- Carries a glue valve and leads glue at 1 MPa from a side hose to a front seat.
- Datum: rear face centre, z forward.
- Rear: two 6.4 mm posts at (−12, −12) and (12, 12), with 6.52 mm press lands, 8 mm deep; M4 screws reach z 15.5.
- Rear centre: M12×1 gland to z 9.5, then a packing stack 9 mm across and 14 mm long on a 4.96 mm stem.
- Side −x: R1/8 fitting at z 28.2, 6.5 mm long.
- Side +x, to the robot: M5 at z 26, y ±8; 4 mm dowels at z 18 and 34, y 0.
- Front: nose with M18×1 thread and 20 mm pilot, stopping at z 45. Seat sleeve 11.94 mm, 4.5 long, with O-ring; its 15.8 mm flange bears at z 56.
- Side push: 100 N, 7.8 N m about the M5 pair.
- Slot 40 mm wide; low mass matters.
- 1,500 a year.

Mass points to aluminium: about 115 g in 6061-T6, where stainless would be near 340 g. The body is milled from bar to 33.5 mm square with 3 mm bevels, inside the 40 mm slot, and its front is turned down to 24 mm through a 45° shoulder. The outside is anodised dark blue.

Bores come from both ends. From the rear there is the gland thread, a step at 9.5 mm that stops the gland, and a 9 mm box to 23.7 mm, which leaves the packing 0.2 mm of end play. From the front there is a 12 mm seat pocket, 4.7 mm deep, so the seat's flange bears and its sleeve does not. Its mouth opens to 13 mm to let the seat's O-ring in uncut. An 8 mm gallery joins the 6.2 mm side passage.

The side push loads a dowel with 7,800/16 + 50 = 540 N, or 22 MPa over 4 × 6 mm.

CAD program (CadQuery, mm):

```python
"""Body."""

from math import radians, tan
import cadquery as cq

EDGE = 0.3  # broken edge and small lead-in
THREAD_LEAD = 0.7  # lead-in of the M18 thread
DRILL_POINT = 118
POINT_SLOPE = 1 / tan(radians(DRILL_POINT / 2))  # rise of a drill's cone for each mm of radius
PILOT_PLAY = 0.06  # on diameter, taken off the spigot
CONE_ANGLE = 60  # of cone seats, and of the lead-ins that seals pass
CONE_SLOPE = 1 / tan(radians(CONE_ANGLE / 2))
M4 = (4, 0.7, 3.3)
M5 = (5, 0.8, 4.2)
M12_FINE = (12, 1, 11)
M18_FINE = (18, 1, 17)
G1_8 = (9.728, 0.907, 8.8)  # 1/8 pipe thread: G to ISO 228, Rp and R to ISO 7; the taper of R is drawn parallel
HOLE_PITCH = 24
TIE_SPOTS = [(-HOLE_PITCH / 2, -HOLE_PITCH / 2), (HOLE_PITCH / 2, HOLE_PITCH / 2)]
CORNER_BORE_D = 6.5
TIE_SOCKET_L = 8
TIE_FLOOR = (6.3, 0.5)
BODY_W, BODY_L, BODY_BEVEL, BODY_NECK_L = 33.5, 45, 3, 1.2
NOSE_D = 24
BODY_CONE_D = 48  # the 45 degree shoulder runs out past the bevels
BODY_CONE_Z = BODY_L - BODY_NECK_L - (BODY_CONE_D - NOSE_D) / 2
PASSAGE_D = 6.2
INLET_Z = 28.2
INLET_THREAD_L, INLET_DRILL_L = 7.5, 9.5  # Rp1/8 glue port, to the length of ISO 7
TIE_THREAD_L, TIE_DRILL_L = 17, 19.5
MOUNT_Z, MOUNT_PITCH, MOUNT_THREAD_L, MOUNT_DRILL_L = 26, 16, 10, 12.5  # two M5 for the robot's bracket, opposite the glue port
DOWEL_D = 4
DOWEL_DRILL_L = 7
MOUNT_SPOTS = [(0, side * MOUNT_PITCH / 2) for side in (-1, 1)]  # along and across the body
DOWEL_SPOTS = [(across, along) for along, across in MOUNT_SPOTS]
GLAND_THREAD_L, GLAND_SEAT_Z = 8, 9.5  # M12 x 1, whose core of 11 clears the packing
BOX_D, BOX_MOUTH_D = 9, 9.7  # stuffing box and its lead-in
STEM_HOLE_D = 5.3  # clearance in body and gland
GALLERY_D, GALLERY_Z = 8, 26.5
NOSE_PILOT_D, NOSE_PILOT_L, SPIGOT_L, SPIGOT_RELIEF = 20, 2.5, 11, (16.5, 1.5)  # M18 x 1 tube thread: its 7 turns hold over 50 times the glue's push
SPIGOT_END = BODY_L + SPIGOT_L
PACKING_COUNT = 2
PACKING_L = 3
WASHER_T = 4
PACKING_END_PLAY = 0.2
BOX_L = GLAND_SEAT_Z + PACKING_COUNT * (WASHER_T + PACKING_L) + PACKING_END_PLAY
SEAT_D = 12
SEAT_SLEEVE_L = 4.5
SEAT_POCKET_L = SEAT_SLEEVE_L + 0.2  # the flange bears, not the sleeve
SEAT_MOUTH_D = 13  # lead-in for the seat's O-ring


def to_axis(points):
    """Half section of everything between a contour and the axis."""
    first, last = points[0], points[-1]
    contour = [(0, first[1])] * (first[0] > 0) + list(points) + [(0, last[1])] * (last[0] > 0)
    return cq.Workplane("XZ").polyline([(d / 2, z) for d, z in contour]).close()


def drill_end(d, z, way):
    """The end of a drilled hole with its cone; way is +1 or -1 along z."""
    return [(d, z), (0, z + way * d / 2 * POINT_SLOPE)]


def shaft_end(d, z, way, size=EDGE):
    """A chamfered shaft end at z, the shaft running on along way."""
    return [(d - 2 * size, z), (d, z + way * size)]


def mouth(d, z, way, size=EDGE):
    """A chamfered mouth at z, the bore running on along way."""
    return [(d + 2 * size, z), (d, z + way * size)]


def cone_mouth(outer, d, z, way):
    """A 60 degree mouth of the diameter outer at z, the bore running on along way."""
    return [(outer, z), (d, z + way * (outer - d) / 2 * CONE_SLOPE)]


def turned(points):
    """The round solid inside a contour."""
    return to_axis(points).revolve(360, (0, 0, 0), (0, 1, 0))


def holes(face, spots, points):
    """Turned solids at spots on a workplane, running along its normal."""
    solid = turned(points).val()
    return face.pushPoints(spots).eachpoint(lambda loc: solid.moved(loc), True)


SPIGOT_D, TIE_REAM_L = NOSE_PILOT_D - PILOT_PLAY, TIE_SOCKET_L - TIE_FLOOR[1]
BODY_FRONT = [*shaft_end(M18_FINE[0], SPIGOT_END, -1, THREAD_LEAD), (M18_FINE[0], BODY_L + NOSE_PILOT_L),
              *shaft_end(SPIGOT_D, BODY_L + NOSE_PILOT_L, -1), (SPIGOT_D, BODY_L), *shaft_end(NOSE_D, BODY_L, -1),
              (NOSE_D, BODY_L - BODY_NECK_L), (BODY_CONE_D, BODY_CONE_Z)]
BODY_SEAT_BORE = [*cone_mouth(SEAT_MOUTH_D, SEAT_D, SPIGOT_END, -1), (SEAT_D, SPIGOT_END - SEAT_POCKET_L), (GALLERY_D, SPIGOT_END - SEAT_POCKET_L)]

body = (
    cq.Workplane("XY")
    .rect(BODY_W, BODY_W)
    .extrude(SPIGOT_END)
    .edges("|Z")
    .chamfer(BODY_BEVEL)
    .faces("<Z")
    .edges()
    .chamfer(EDGE)
    .intersect(turned(BODY_FRONT + [(BODY_CONE_D, 0)]))
)
relief = (
    cq.Workplane("XY", origin=(0, 0, BODY_L + NOSE_PILOT_L))
    .circle(NOSE_D / 2)
    .circle(SPIGOT_RELIEF[0] / 2)
    .extrude(SPIGOT_RELIEF[1])
)
body = body.cut(relief)

# Seat bore and glue gallery from the front, stuffing box from the rear
body = body.cut(turned(BODY_SEAT_BORE + drill_end(GALLERY_D, GALLERY_Z, -1)))
body = body.cut(turned([*mouth(M12_FINE[0], 0, 1), (M12_FINE[0], GLAND_THREAD_L), (M12_FINE[2], GLAND_THREAD_L), (M12_FINE[2], GLAND_SEAT_Z),
                        *cone_mouth(BOX_MOUTH_D, BOX_D, GLAND_SEAT_Z, 1), (BOX_D, BOX_L)]))
body = body.cut(cq.Workplane("XY").circle(STEM_HOLE_D / 2).extrude(SPIGOT_END))
body = body.cut(holes(cq.Workplane("XY"), TIE_SPOTS,
                      [*mouth(CORNER_BORE_D, 0, 1), (CORNER_BORE_D, TIE_REAM_L), (TIE_FLOOR[0], TIE_REAM_L), (TIE_FLOOR[0], TIE_SOCKET_L),
                       (M4[0], TIE_SOCKET_L), (M4[0], TIE_THREAD_L), (M4[2], TIE_THREAD_L), *drill_end(M4[2], TIE_DRILL_L, 1)]))

inlet_face = cq.Workplane("YZ", origin=(-BODY_W / 2, 0, INLET_Z))
body = body.cut(holes(inlet_face, [(0, 0)],
                      [*mouth(G1_8[0], 0, 1), (G1_8[0], INLET_THREAD_L), (G1_8[2], INLET_THREAD_L),
                       *drill_end(G1_8[2], INLET_DRILL_L, 1)]))
body = body.cut(holes(inlet_face, [(0, 0)], [(PASSAGE_D, 0), *drill_end(PASSAGE_D, BODY_W / 2, 1)]))

# Mounting face
mount_face = cq.Workplane("ZY", origin=(BODY_W / 2, 0, MOUNT_Z))
body = body.cut(holes(mount_face, MOUNT_SPOTS,
                      [*mouth(M5[0], 0, 1), (M5[0], MOUNT_THREAD_L), (M5[2], MOUNT_THREAD_L),
                       *drill_end(M5[2], MOUNT_DRILL_L, 1)]))
body = body.cut(holes(mount_face, DOWEL_SPOTS, [*mouth(DOWEL_D, 0, 1), *drill_end(DOWEL_D, DOWEL_DRILL_L, 1)]))

result = body
```
